A thumb steers a drone through this removable top of a remote's control stick. It screws by hand into a steel lever with an M3 x 0.5 hole, 5 mm deep, in an end face 5 mm across. That face is the datum. The thumb should rest 15 to 18 mm above it and not slip; it may push sideways with 10 N.

A rubber sleeve with a bore of 6.4 mm sits on the piece from 8.2 to 15 mm. For travel the piece lies in a rubber pocket. There, two jaws 3.9 mm apart close on it between 1.9 and 6.9 mm. The pocket is 6.2 mm wide around its lower end, from 4.3 mm below the datum, and 8.5 mm wide at the top, up to 19.1 mm. The yearly number is 1,000,000.

All but the pattern on its top is round, so I turn it from 6061-T6 bar, thread included. Aluminium keeps the thread through many changes, which a moulded thread of this size would not.

The stud is 4 mm long: 3 mm of thread, and 1 mm of relief, 2.3 mm across, under the collar, so that the collar seats flat. At a height of 16.7 mm, 10 N gives 167 N mm. Even if the relief took all of that, it would see 140 MPa, about half the yield strength.

Above a collar of 5.6 mm, a neck of 4.3 mm runs from about 1.7 to 8 mm, so the jaws grip it with 0.4 mm of squeeze. The body is 6.8 mm across, which stretches the sleeve by 6 % and holds it. A head of 8.2 mm stops the sleeve at 15 mm and still fits the pocket.

Twelve grooves, up to 0.7 mm deep, form a star in the top for the thumb. They are milled after turning.

The model, in CadQuery:

```python
"""Stick end."""

import cadquery as cq

STICK_THREAD = 3
STICK_THREAD_L = 4
STICK_RELIEF = 1
STICK_COLLAR, STICK_NECK_D, STICK_BODY, STICK_HEAD = (5.6, 1.2), 4.3, (6.8, 8.4), (8.2, 15, 16.7)
STAR_GROOVES, STAR_DEPTH, STAR_FROM = 12, 0.7, 1.8


def stick_profile():
    """Radius and height of the stick end, from the tip of its thread up."""
    (collar_d, collar_h), (body_d, body_z), (head_d, head_z, top) = STICK_COLLAR, STICK_BODY, STICK_HEAD
    thread, neck = STICK_THREAD / 2, STICK_NECK_D / 2
    return [
        (thread - 0.35, -STICK_THREAD_L),
        (thread, 0.35 - STICK_THREAD_L),
        (thread, -STICK_RELIEF),
        (thread - 0.35, -STICK_RELIEF),
        (thread - 0.35, 0),
        (collar_d / 2, 0),
        (collar_d / 2, collar_h - 0.5),
        (neck, collar_h + 0.45),
        (neck, body_z - 0.4),
        (body_d / 2, body_z + 0.85),
        (body_d / 2, head_z),
        (head_d / 2, head_z),
        (head_d / 2, top - 0.3),
        (head_d / 2 - 0.3, top),
    ]


top = STICK_HEAD[2]
end = (
    cq.Workplane("XZ")
    .polyline([(0, -STICK_THREAD_L), *stick_profile(), (0, top)])
    .close()
    .revolve(360, (0, 0), (0, 1))
)

side = STAR_DEPTH + 0.1
groove_start = cq.Workplane("YZ", origin=(STAR_FROM, 0, top - STAR_DEPTH))
vee = groove_start.polyline([(0, 0), (side, side), (-side, side)]).close().extrude(4)
point = groove_start.polyline([(0, 0), (side, side), (0, side)]).close().revolve(180, (0, 0), (0, 1))
groove = vee.union(point)
for angle in range(0, 360, 360 // STAR_GROOVES):
    end = end.cut(groove.rotate((0, 0, 0), (0, 0, 1), angle))

result = end
```
